- Senses the height of an air-floated platform and works its levelling valve: 7 mm of platform travel should move the valve stem 1 mm.
- Datum: a 3 mm pivot pin, level, in a fork 10.2 mm wide.
- Stem: level, 14 mm below the pin. Its blunt point stands 3 mm behind the pin's axis and pushes forward with about 36 N (springs 13 + 3, air 0.7 x 28.3).
- Height screw: M5, upright, 98 mm ahead of the pin. Its head starts 2 mm below pin level, and the spring under it needs 10 mm.
- Limits: floor 22 mm below the pin, platform plate 10 mm above, a tray flange 106 mm ahead.
- The valve's top, 3 mm below the pin, begins 14 mm behind it; a hose elbow stands on it from 19 mm. With the platform off, this part must keep the stem from coming out more than 2.5 mm.
- Dry room, 5 to 40 °C.
- 900 a year.

An upright movement has to push a level stem, so this is a bell crank: a 98 mm arm against 14 mm gives 7 to 1. I mill it from 6061-T6; wear from the stem's steel point is to be tested.

- **Arm, 6 mm deep and 10 mm wide:** the screw carries 36 x 14 / 98 = 5.1 N. As a straight beam the arm bends 5.1 x 98³ / (3 x 69,000 x 180) = 0.13 mm. At 3 mm deep it would bend 1 mm, and the level would shift with air pressure.
- **Dropped end:** the arm steps down 15 mm, so its top lies 12 mm below the pin. That makes room for the screw's spring and head. 4 mm stays free above the floor.
- **Toe, 18 mm long:** it reaches 4 mm past the stem's axis.
- **Heel, 17 mm long:** it overlaps the valve's top by 3 mm and ends 2 mm short of the elbow. It lands after about 8°, when the stem has come out 2 mm.
- **Inside corners, 3.5 mm radius:** an ordinary cutter can reach them.

CAD program (OpenSCAD, mm):

```openscad
// Valve lever. Bell crank about its pivot. The toe pushes the stem; the heel stops on the valve body.

$fn = 96;

PIN_EYE = 3.05;
LEVER_W = 10;
LEVER_T = 6;
ARM = 98;
TOE = 18;
HEEL = 17;
HEEL_T = 3.5;
LEVER_R = 3.5;
KNEE = 74;
KNEE_LAP = 2.5;
DROP = 15;
TIP = 5;

e = LEVER_T / 2;
eps = 0.01;

module profile() {
    knee = [KNEE, -e];
    instep = [KNEE + KNEE_LAP + DROP, e - DROP];
    difference() {
        // round the inner corners only
        offset(r = -LEVER_R) offset(delta = LEVER_R)
            polygon([
                [-e, -TOE], [e, -TOE], [e, -e], knee,
                [KNEE + DROP, -e - DROP], [ARM + TIP, -e - DROP], [ARM + TIP, e - DROP],
                instep, [KNEE + KNEE_LAP, e],
                [-HEEL, e], [-HEEL, e - HEEL_T], [-e, e - HEEL_T]
            ]);
        circle(d = PIN_EYE);
    }
}

difference() {
    rotate([90, 0, 0])
        linear_extrude(height = LEVER_W, center = true)
            profile();
    translate([ARM, 0, -e - DROP - eps])
        cylinder(d = 5, h = LEVER_T + 2 * eps);
}
```
